A strip brush cleans the right drive wheel of a mower. Design the arm that holds it.

Datum: the front fixing screw, on top of its lug; x forward, y left, z up.
1. Fixing: two 4.2 x 16 mm screws, at 0, 0 and -41, -36. They also clamp the housing through 3 mm lugs and must keep 10 mm of length below them.
2. Brush: a bar 34 x 10 x 14 mm, hung below z 0 with its middle at 42, -81 and its length along y. Two 2.9 mm screws enter it from above, 11 mm each side of the middle.
3. Tyre: it fills y -64 to -99, and reaches forward to x 27 at z 0. Keep 5 mm away.
4. Load: 10 N up or down at the brush.
5. Wet clippings and mud; 20,000 a year.
6. Housing wall: it rises 11 mm above the lugs, close inboard of them. In plan its face runs from 6, 36 to -27, -24, then straight back along y -24, with the corner rounded. Stay clear of it.

The brush hangs about 90 mm from either fixing screw, so stiffness matters more than strength. PA6-GF30 gives it, and one moulding in a plain two-part tool does the job.

The screws settle the thickness: 16 mm less the 3 mm lug and 10 mm below it leaves 3 mm for the arm.

In plan the arm is broad between the two lugs, so they hold it against twisting. It then runs forward of the tyre and ends in a bar 12 mm wide over the brush. That bar's rear edge is at x 36, about 9 mm from the tyre.

A rib on top, reaching 10 mm above the lugs, stiffens the long part. It stops just before the brush, whose own bar stiffens the end. Between them the bare section is 12 x 3 mm. With 10 N acting 22 mm away, it sees 220 / 18 = 12 MPa.

The model, in FreeCAD:

```python
"""Right brush arm, drawn where it sits on the mower: the front fixing screw is at x 89, y -148, and z = 0 on the lugs."""

import math
import FreeCAD as App
import Part
from FreeCAD import Vector

CLEAR = 4.6
SMALL_CLEAR = 3.2
DRAFT = 1
RIM_LUGS = [(407, 36), (290, 194), (224, 159), (150, 124), (89, 148), (48, 184), (-86, 184), (-156, 42)]
BRUSH_AT = (131, 229)
BRUSH_SCREWS = (-11, 11)


def outline(points, z, radius=0, grow=0):
    """An anticlockwise polygon at height z with round corners, grown all round."""
    ring = [Vector(px, py, z) for px, py in points]
    corners = []
    for a, p, b in zip(ring[-1:] + ring[:-1], ring, ring[1:] + ring[:1]):
        u, v = (p - a).normalize(), (b - p).normalize()
        turn, out = math.atan2(u.cross(v).z, u.dot(v)), Vector(u.y + v.y, -u.x - v.x, 0).normalize()
        tip, r = p + out * (grow / math.cos(turn / 2)), max(0, radius + grow * math.copysign(1, turn))
        reach = r * abs(math.tan(turn / 2))
        middle = tip - out * math.copysign(r / math.cos(turn / 2) - r, turn)
        corners.append((r, tip - u * reach, middle, tip + v * reach))
    edges = []
    for (r, start, middle, end), following in zip(corners, corners[1:] + corners[:1]):
        if r > 0:
            edges.append(Part.Arc(start, middle, end).toShape())
        edges.append(Part.LineSegment(end, following[1]).toShape())
    return Part.Wire(edges)


def prism(points, z0, z1, radius=0, foot=None):
    """A prism up to z1 that narrows from the outline at z0; foot is where its body starts, if above z0."""
    slope = math.tan(math.radians(DRAFT))
    heights = (z0 if foot is None else foot, z1)
    return Part.makeLoft([outline(points, z, radius, -(z - z0) * slope) for z in heights], True, True)


def bore(d, x, y, z0, z1):
    return Part.makeCylinder(d / 2, z1 - z0, Vector(x, y, z0))


BRUSH_LUGS = RIM_LUGS[4:6]


def make_left_brush_arm():
    """Lies on two rim lugs and holds the brush against the tread; z = 0 on the lugs."""
    (x0, y0), (x1, y1), (x, y) = *BRUSH_LUGS, BRUSH_AT
    plate = prism([(x1 - 7, y1 - 7), (x1 + 26, y1 - 7), (x0 - 8, y0 - 5), (x0 + 7, y0 - 9), (x + 11, y - 40), (x + 6, y - 18), (x + 6, y + 19), (x - 6, y + 19), (x - 6, y - 24), (x1 - 7, y1 + 10)], 0, 3, 3)
    rib = prism([(x0 + 8, y0 + 10), (x + 5, y - 38), (x + 3, y - 22), (x + 0.6, y - 22), (x + 2.6, y - 38.5), (x0 + 6.3, y0 + 11.7)], 2, 10, foot=3)
    holes = [bore(CLEAR, lx, ly, 0, 3) for lx, ly in BRUSH_LUGS]
    holes += [bore(SMALL_CLEAR, x, y + k, 0, 3) for k in BRUSH_SCREWS]
    return plate.fuse(rib).cut(holes).removeSplitter()


result = make_left_brush_arm().mirror(Vector(0, 0, 0), Vector(0, 1, 0))
Part.show(result)
```
